Wheel body for the free-swivelling front casters of a 15 kg robotic mower; 16,000 a year.

Datum: the wheel's centre, with its axis across the fork.

- It turns on a fixed stainless sleeve, 12 mm outside diameter and 28 mm long, clamped between the fork's legs. The legs are therefore 14 mm either side of centre.
- It carries a soft tyre, 70 mm outside diameter and 22 mm wide, which must not creep or peel off while the caster scrubs round.
- Load: up to 75 N rolling, half the mower's weight on one caster, and 180 N in a knock. Speed about 90 rpm.
- Wet grass, sand, no greasing, no separate bearing.

At 90 rpm and 75 N a plain bearing is enough. The bore tapers, so a new wheel bears only near its middle: on about 5 mm that is 75 / (12 × 5) = 1.25 MPa on the sleeve, and 3 MPa in a knock, which PA6 stands. As the bore wears in, the pressure falls toward 75 / (12 × 27) = 0.23 MPa, and 0.56 MPa in a knock. PA6 runs on stainless steel without grease and stands the heat when a tyre is moulded over it.

The bore is 12.3 mm at its middle and opens to 12.54 mm at its ends, as draft for the core pins, which leaves room for swelling and sand. The hub is 27 mm long, 0.5 mm short of each leg, so it guides the wheel without rubbing hard.

A 3.2 mm web joins hub and rim, which keeps the section thin for moulding, and the wheel is symmetrical about its middle plane, where the mould parts. Each face has a raised ring at about 20 mm radius.

The rim is 54 mm across and as wide as the tyre. A bead in its middle stands 1.5 mm proud and keys the tyre against sideways scrub.

The part in OpenSCAD (millimetres):

```openscad
// Caster wheel. Axis z; a hub, a web and a rim with a bead that keys the tyre.

$fn = 180;

CASTER_CORE_R = 27;
CASTER_W = 22;
CASTER_RING = [19, 20.8, 10];  // a raised ring on each face of the wheel: inner radius, outer radius, height above the wheel's middle plane
FORK_GAP = 28;
SLEEVE_D = 12;

bore = SLEEVE_D / 2 + 0.15;
hub = FORK_GAP / 2 - 0.5;
rim = CASTER_W / 2;
inner = CASTER_RING[0];
outer = CASTER_RING[1];
high = CASTER_RING[2];

half = [
    [bore + 0.12, hub], [9.2, hub], [9.5, 1.6],
    [inner - 0.2, 1.6], [inner, high], [outer, high], [outer + 0.2, 1.6],
    [CASTER_CORE_R - 3.2, 1.6], [CASTER_CORE_R - 2.9, rim], [CASTER_CORE_R - 0.2, rim],
    [CASTER_CORE_R, 1.5], [CASTER_CORE_R + 1.5, 1.2]
];

module wheel() {
    rotate_extrude()
        polygon([
            [bore, 0],
            each half,
            for (i = [len(half) - 1 : -1 : 0]) [half[i][0], -half[i][1]]
        ]);
}

wheel();
```
